Fixtures on our rotary table are centred by a 30 mm plug, pushed in and out at every change of work. The ductile iron faceplate would wear, so it needs a lining at its centre.

The faceplate has a 40.00 mm pocket, 38.5 deep from the work face, with a 32 mm hole through its floor. Four T-slots run into the pocket: 14 wide at the face, 25 wide in their lowest 10 mm, and 28 deep in all. Once fitted, the bore must be 30 H7, and nothing may stand above the work face. Expect coolant and fine chips. We need 60 a year.

Wear by plugs calls for a hard bore, so the bush is bearing steel, turned, hardened and ground inside and out.

It is held by interference alone: 40.04 mm outside in a 40.00 pocket. The T-slots leave only the lowest 10.5 mm of the pocket whole, and that part grips all round. There the 5 mm wall closes by about 0.03 mm, which would bring a bore of 30.03 to size. Higher up the grip is broken and the bore closes less: beside the 25 mm slot heads only four lands, each 4.4 mm wide, press on the bush. H7 ends at 30.021, so a bore of 30.03 that closes by less than 0.009 there stays too wide, by up to 0.009, and cannot be saved. The bore is therefore made 29.90; it is then ground to 30 H7 in the faceplate, after pressing, and gauged along its length. Pressing closes it to about 29.87 at the bottom, so there is 0.10 to 0.15 to grind away.

At 38 mm long, it sits on the pocket's floor with its top 0.5 below the work face. A 2 mm chamfer at the top of the bore guides the plug in; a 1 mm chamfer outside at the bottom starts the press fit.

The model, in build123d:

```python
"""Centre bush."""

from math import dist
from build123d import *

BUSH_D, BUSH_BORE, BUSH_L, BUSH_GRIP = 40, 30, 38, 0.04
BUSH_STOCK = 0.1  # the bore is made so much under, and is ground to H7 in the faceplate, after pressing


def broken(*corners):
    """A turned outline of (r, z); a third number chamfers that corner."""
    points = []
    for k, (r, z, *size) in enumerate(corners):
        if not size:
            points.append((r, z))
            continue
        for near in (corners[k - 1], corners[(k + 1) % len(corners)]):
            share = size[0] / dist((r, z), near[:2])
            points.append((r + share * (near[0] - r), z + share * (near[1] - z)))
    return points


BUSH = broken(((BUSH_D + BUSH_GRIP) / 2, 0, 1), ((BUSH_D + BUSH_GRIP) / 2, BUSH_L, 0.5),
              ((BUSH_BORE - BUSH_STOCK) / 2, BUSH_L, 2), ((BUSH_BORE - BUSH_STOCK) / 2, 0, 0.5))
outline = BUSH

with BuildPart() as body:
    with BuildSketch(Plane.XZ):
        Polygon(*outline, align=None)
    revolve(axis=Axis.Z)

result = body.part
```
